Each of 300,000 plug-in optical modules a year carries its type, serial number and laser class on top, where a technician reads them before pushing it into a metal cage.
- Place: a recess in a nickel-plated casting, 35.2 mm long, 11.2 mm wide and 0.15 mm deep, with corners of 1.8 mm radius.
- The cage's roof slides close over the casting, so nothing may stand out of the recess.
- It is placed by hand or by a simple applicator, up to 0.5 mm off in any direction, and mustn't climb the recess's edge.
- One end should show at a glance which way the fibres lie.
- Print must stay legible at 70 °C and after repeated handling.

The cage would scrape off anything proud, so thickness comes first: 0.1 mm in a 0.15 recess leaves the face 0.05 below the casting. Self-adhesive white polyester is available that thin, takes dark print well and stands 70 °C.

It is 32.3 by 9.8. That leaves 0.7 at each side and 2.9 in all lengthwise, so a label placed 0.5 off still lies flat. One end runs to a point over 4 mm, and is laid toward the fibre ports as an arrow. All five corners are rounded to 0.5, so they don't lift as sharp ones would. A steel-rule die cuts the outline from printed roll stock.

The part in OpenSCAD (millimetres):

```openscad
// Label.

$fn = 96;

CORNER_R = 0.5;
LABEL_L = 32.3;
LABEL_W = 9.8;
LABEL_POINT = 4;
LABEL_T = 0.1;

module label_outline() {
    half = LABEL_W / 2;
    polygon([
        [0, 0],
        [LABEL_POINT, -half],
        [LABEL_L, -half],
        [LABEL_L, half],
        [LABEL_POINT, half]
    ]);
}

linear_extrude(height = LABEL_T)
    offset(r = CORNER_R)
        offset(delta = -CORNER_R)
            label_outline();
```
